All cables of a floor-mounted robot enter through one opening at the back of its cast base. We need the panel that closes it and carries the sockets. 300 a year.

- Opening: 150 × 84 mm, centred on the datum. Four M5 threads at 166 × 98 mm. The base's rear face is 200 mm wide and 131 high. A foam gasket lies between.
- Power socket: body 34 × 64, flange 43 × 93 × 4 thick, four M4 × 8 screws at 32 × 83.
- Encoder socket: body 34 round, flange 44.5 square, four M3 screws at 34.9 square.
- Screw-in fittings: M16 × 1.5 (19 mm hexagon), M14 × 1 (17 mm) and M16 × 1 (19 mm).
- Inside: an earth bar 46 × 10 on two M4 screws 36 apart, which needs bare metal.
- Plugs are pushed and pulled by hand. Indoor, dusty.

The panel must seal, stay flat when plugs are pulled, and hold every socket without loose nuts inside the base. I laser-cut it from S235 sheet, then drill and tap it. A change of socket then needs only a new cutting file. The model shows the threaded holes at their nominal diameter, which would leave the tap no metal, and at tap-drill size the M3 and M4 holes are narrower than the sheet is thick, too small for a clean laser cut. So the cutting file only marks the centres of all threaded holes, and they are drilled: 2.5 mm for M3, 3.3 for M4, 13 for M14 × 1, 14.5 for M16 × 1.5 and 15 for M16 × 1.

It is 182 × 112 mm, which puts the four 5.5 mm mounting holes 7 to 8 mm from the edges and covers the opening by 16 mm at the sides and 14 above and below. At 4 mm thick, the power socket's M4 × 8 screws pass its 4 mm flange and end flush with the plate's back. The same thickness gives the M14 × 1 fitting four threads.

The tall power socket takes the left side, in a 35 × 65 window. The encoder socket sits at the right in a 35 mm hole, and the three fittings fill the remaining space with over 6 mm between neighbours for a spanner. The earth bar's holes lie low in the middle. After tumbling, the plate is powder-coated, with threads and the bar's seat masked.

The model, in CadQuery:

```python
"""Connector plate."""

import cadquery as cq

CLEAR = {3: 3.4, 4: 4.5, 5: 5.5, 6: 6.6, 8: 9, 10: 11, 12: 13.5, 14: 15.5}


def corners(w, h):
    return [(w / 2, h / 2), (-w / 2, h / 2), (-w / 2, -h / 2), (w / 2, -h / 2)]


def oblong(w, h, r, thickness):
    return cq.Workplane("XY").box(w, h, thickness, centered=(True, True, False)).edges("|Z").fillet(r)


PLATE_SIZE, PLATE_SCREWS = (182, 112, 4), corners(166, 98)  # the connector plate
SIGNAL_THREAD, AIR_THREAD, DRAIN_THREAD = 16, 14, 16

POWER_AT = (-48, 0)
POWER_SCREWS = corners(32, 83)
POWER_WINDOW = (35, 65)
ENCODER_AT = (45, 12)
ENCODER_SCREWS = corners(34.9, 34.9)
ENCODER_HOLE = 35
SIGNAL_AT, AIR_AT, DRAIN_AT = (-2, 24), (-2, -4), (48, -28)
BAR_AT = (0, -30)
BAR_SCREWS = [(-18, 0), (18, 0)]


def round_about(at, points):
    return [(at[0] + x, at[1] + y) for x, y in points]


power_window = oblong(*POWER_WINDOW, 2, PLATE_SIZE[2]).translate((*POWER_AT, 0))

result = (
    oblong(*PLATE_SIZE[:2], 6, PLATE_SIZE[2])
    .cut(power_window)
    .faces(">Z").workplane(origin=(0, 0, 0))
    .pushPoints(PLATE_SCREWS).hole(CLEAR[5])
    .pushPoints([ENCODER_AT]).hole(ENCODER_HOLE)
    .pushPoints(round_about(POWER_AT, POWER_SCREWS) + round_about(BAR_AT, BAR_SCREWS)).hole(4)
    .pushPoints(round_about(ENCODER_AT, ENCODER_SCREWS)).hole(3)
    .pushPoints([SIGNAL_AT]).hole(SIGNAL_THREAD)
    .pushPoints([AIR_AT]).hole(AIR_THREAD)
    .pushPoints([DRAIN_AT]).hole(DRAIN_THREAD)
)
```
